This part carries a 139 kg servo motor on its machine and locates the shaft. Datum: mounting face, z to the rear.

- Machine: IEC FF300, four 18.5 holes on 300 at 45°, pilot 250 j6 × 5. A hub on the shaft's shoulder at z = 0 must run free.
- Bearing: 120 × 29, from z = 19, held by a ring with four M6 screws on 150 at 45°.
- Lip seal: 80 × 8, from z = 4. Before it is fitted, a press tube and an opened circlip, 72 across, pass through to the bearing.
- Frame: face at z = 92, bore 224 × 13 deep, M8 threads at (±57, ±120) and (±120, ±57).
- Winding: 200 across, from z = 95 rearward.
- Lifting eye: M8, on top at x = 21, z = 39.

Loads: 4.9 kN radial at the bearing, 3.9 kN along the shaft, 255 N m. Spray outside. 400 a year.

The shape is a deep cup with a hub inside, which suits sand casting in A356 at 400 a year. Bearing seat, spigot and pilot are finish-turned in line.

The flange is 260 mm square and 23 thick. Behind it the body narrows to a round wall of 12 to 16 mm, which leaves the machine's bolts room at the corners. Four 10 mm ribs tie the bearing hub to that wall.

The frame screws sit in lugs 20 mm thick at the rear. Eight notches, 19 wide, run through the flange's edge so that each screw, with its 13 mm head, and its key pass from the front. The spigot is 223.92 across, with an O-ring groove against spray; its 208 bore clears the winding.

Inside the pilot the face is sunk 3 mm, so a hub runs free. Behind the seal the bore is 74, which passes tube and circlip but still stops the seal. The M6 threads are blind, so no hole leads past the seal.

The part in CadQuery (millimetres):

```python
"""Front flange."""

import math
import cadquery as cq

PITCH = {3: 0.5, 4: 0.7, 5: 0.8, 6: 1, 8: 1.25, 16: 2}
CLEAR = {3: 3.4, 4: 4.5, 5: 5.5, 6: 6.6, 8: 9}
TAP_DRILL = {3: 2.5, 4: 3.3, 5: 4.2, 6: 5, 8: 6.8, 16: 14}
TAP_RUNOUT = 3  # pitches of drilled hole under a blind thread
LEAD = 0.8  # lead-in chamfer of seats and spigots
DRAFT, CAST_BLEND = 1.2, 3  # degrees on cast faces, and the radius of their inside corners
HALF = 130
RAIL_OUT = 70
TIE_ACROSS, TIE_OUT = 57, 120
TIE_M = 8
SPIGOT_D, SPIGOT_L, SPIGOT_PLAY = 224, 12, 0.08  # the frame's bore draws in by part of this play when the stator is shrunk into the frame
GLAND_D = 219.3
GLAND_W = 4
GLAND_AT = 4
FLANGE_T, FLANGE_CORNER = 23, 34
BOLT_CIRCLE, BOLT_HOLE, BOLT_SPOT, BOLT_SPOT_DEEP = 300, 18.5, 26, 1.5
PILOT_D, PILOT_IN, PILOT_H = 250, 224, 5
FACE_RECESS = 3  # inside the pilot, so that a hub on the shaft's shoulder runs free
NOTCH_W, NOTCH_FLOOR = 19, 111.5
PAD_HALF, RECESS_FLOOR, RECESS_CORNER, LUG_S = 36, 111, 5.5, 72
FRONT_R = 116
FRONT_ROOM_R, FRONT_FLOOR, FRONT_HUB_R, FRONT_RIB, FRONT_RIB_S = 104, 16, 82, 10, 40
SEAL_OD, SEAL_W, SEAL_S = 80, 8, 4  # lip seal DIN 3760
SEAL_BACK_D, CLIP_ROOM_D, CLIP_ROOM_S = 74, 104, 15  # the bearing's press tube and its opened circlip pass behind the seal
RETAINER_GAP = 0.5
RETAINER_CIRCLE, RETAINER_M, RETAINER_THREAD = 150, 6, 12  # blind, so that no hole passes the shaft seal
HOUSING_S = 92
EYE_M = 8
EYE_THREAD = 17
FRONT_EYE = (21, 39, 0)
FRONT_BEARING, FRONT_BEARING_S = (55, 120, 29), 19  # 6311
FRONT_BEARING_END = FRONT_BEARING_S + FRONT_BEARING[2]


def polar(radius, angle):
    return radius * math.cos(math.radians(angle)), radius * math.sin(math.radians(angle))


def round_about(diameter, count, first=0):
    return [polar(diameter / 2, first + 360 * k / count) for k in range(count)]


SIGNS = [(1, 1), (-1, 1), (-1, -1), (1, -1)]
SIDE_TIES = [(i * TIE_OUT, j * TIE_ACROSS) for i, j in SIGNS]
TIES = [(i * TIE_ACROSS, j * TIE_OUT) for i, j in SIGNS] + SIDE_TIES
BOLTS = round_about(BOLT_CIRCLE, 4, 45)
RETAINER_HOLES = round_about(RETAINER_CIRCLE, 4, 45)


def turned(*corners):
    """The solid revolved about Z from (diameter, z) corners."""
    return cq.Workplane("XZ").polyline([(d / 2, z) for d, z in corners]).close().revolve(360, (0, 0), (0, 1))


def round_bar(diameter, start, end, places=((0, 0),)):
    return cq.Workplane("XY", origin=(0, 0, start)).pushPoints(places).circle(diameter / 2).extrude(end - start)


def drilled_depth(size, thread):
    return thread + TAP_RUNOUT * PITCH[size]


def tapped(size, thread, mouths):
    """Blind threads under the given workplane points, whose normal points out of the metal."""
    threads = mouths.circle(size / 2).extrude(-thread)
    drillings = mouths.circle(TAP_DRILL[size] / 2).extrude(-drilled_depth(size, thread))
    return threads.union(drillings)


def spigot_corners(face):
    """A spigot with its O-ring groove and lead-in, from the joint face on."""
    d = SPIGOT_D - SPIGOT_PLAY
    steps = [(d, 0), (d, GLAND_AT), (GLAND_D, GLAND_AT), (GLAND_D, GLAND_AT + GLAND_W), (d, GLAND_AT + GLAND_W), (d, SPIGOT_L - LEAD), (d - 2 * LEAD, SPIGOT_L)]
    return [(dia, face + z) for dia, z in steps]


def front_body_section(spread=0):
    """The round body with a rail along each side, before the flange's outline trims it; draft spreads it."""
    width, length = 2 * (RAIL_OUT + spread) - 1, 2 * (HALF + spread) + 20
    return (
        cq.Sketch()
        .circle(FRONT_R + spread)
        .rect(width, length)
        .rect(length, width)
        .clean()
        .vertices(cq.selectors.BoxSelector((-FRONT_R, -FRONT_R, -1), (FRONT_R, FRONT_R, 1)))
        .fillet(CAST_BLEND + 3 - spread)
        .reset()
    )


seat = FRONT_BEARING[1]
hub_top = FRONT_BEARING_END - RETAINER_GAP
end = HOUSING_S + SPIGOT_L
rise = HOUSING_S - FLANGE_T

# drafted body on the flange, trimmed to the flange's outline
outline = cq.Workplane("XY").box(2 * HALF, 2 * HALF, HOUSING_S, centered=(True, True, False)).edges("|Z").fillet(FLANGE_CORNER)
flange = (
    cq.Workplane("XY", origin=(0, 0, FLANGE_T))
    .placeSketch(
        front_body_section(rise * math.tan(math.radians(DRAFT))),
        front_body_section().moved(cq.Location(cq.Vector(0, 0, rise))),
    )
    .loft()
    .union(round_bar(4 * HALF, 0, FLANGE_T))
    .edges(cq.selectors.BoxSelector((-1.5 * HALF, -1.5 * HALF, FLANGE_T - 1), (1.5 * HALF, 1.5 * HALF, FLANGE_T + 1), boundingbox=True))
    .fillet(CAST_BLEND)
    .intersect(outline)
)

# spigot for the housing, and the pilot with its lead-in
flange = flange.union(turned((0, HOUSING_S), *spigot_corners(HOUSING_S), (0, end)))
flange = flange.union(turned((PILOT_IN, 0), (PILOT_D, 0), (PILOT_D, LEAD - PILOT_H), (PILOT_D - 2 * LEAD, -PILOT_H), (PILOT_IN, -PILOT_H)))

# room around the hub, with ribs across it
room = turned((0, hub_top), (2 * FRONT_HUB_R, hub_top), (2 * FRONT_HUB_R + 2, FRONT_FLOOR), (2 * FRONT_ROOM_R - 5, FRONT_FLOOR), (2 * FRONT_ROOM_R, end), (0, end))
flange = flange.cut(room.faces("<Z").edges().fillet(4))
rib = cq.Workplane("XY", origin=(0, 0, FRONT_RIB_S)).rect(2 * FRONT_ROOM_R + 4, FRONT_RIB).extrude(FRONT_FLOOR - FRONT_RIB_S - 1, taper=-2)
for turn in (0, 90):
    flange = flange.union(rib.rotate((0, 0, 0), (0, 0, 1), turn))

flange = flange.cut(round_bar(PILOT_IN, 0, FACE_RECESS))
# seats of the lip seal and the locating bearing
flange = flange.cut(
    turned(
        (0, FACE_RECESS), (SEAL_OD + 2 * LEAD, FACE_RECESS), (SEAL_OD, FACE_RECESS + LEAD), (SEAL_OD, SEAL_S + SEAL_W),
        (SEAL_BACK_D, SEAL_S + SEAL_W), (SEAL_BACK_D, CLIP_ROOM_S), (CLIP_ROOM_D, CLIP_ROOM_S), (CLIP_ROOM_D, FRONT_BEARING_S),
        (seat, FRONT_BEARING_S), (seat, hub_top - LEAD), (seat + 2 * LEAD, hub_top), (0, hub_top),
    )
)
flange = flange.cut(tapped(RETAINER_M, RETAINER_THREAD, cq.Workplane("XY", origin=(0, 0, hub_top)).pushPoints(RETAINER_HOLES)))
flange = flange.cut(round_bar(BOLT_HOLE, 0, FLANGE_T, BOLTS))
flange = flange.cut(round_bar(BOLT_SPOT, FLANGE_T - BOLT_SPOT_DEEP, FLANGE_T, BOLTS))

# beside each pad a recess for a screw's head, and a notch for the key that turns it
recesses = (
    cq.Workplane("YZ", origin=(RECESS_FLOOR, 0, (FLANGE_T + LUG_S) / 2))
    .rarray(2 * PAD_HALF + RAIL_OUT, 1, 2, 1)
    .rect(RAIL_OUT, LUG_S - FLANGE_T)
    .extrude(HALF - RECESS_FLOOR)
    .edges("|X")
    .fillet(RECESS_CORNER)
)
notches = (
    cq.Workplane("XY", origin=(0, 0, -PILOT_H))
    .pushPoints([(NOTCH_FLOOR + NOTCH_W, -TIE_ACROSS), (NOTCH_FLOOR + NOTCH_W, TIE_ACROSS)])
    .slot2D(2 * NOTCH_W, NOTCH_W)
    .extrude(PILOT_H + FLANGE_T)
)
for a in range(0, 360, 90):
    flange = flange.cut(recesses.rotate((0, 0, 0), (0, 0, 1), a))
    flange = flange.cut(notches.rotate((0, 0, 0), (0, 0, 1), a))

flange = flange.cut(round_bar(CLEAR[TIE_M], LUG_S, HOUSING_S, TIES))
flange = flange.cut(tapped(EYE_M, EYE_THREAD, cq.Workplane("ZX", origin=(FRONT_EYE[0], HALF, FRONT_EYE[1]))))

result = flange
```
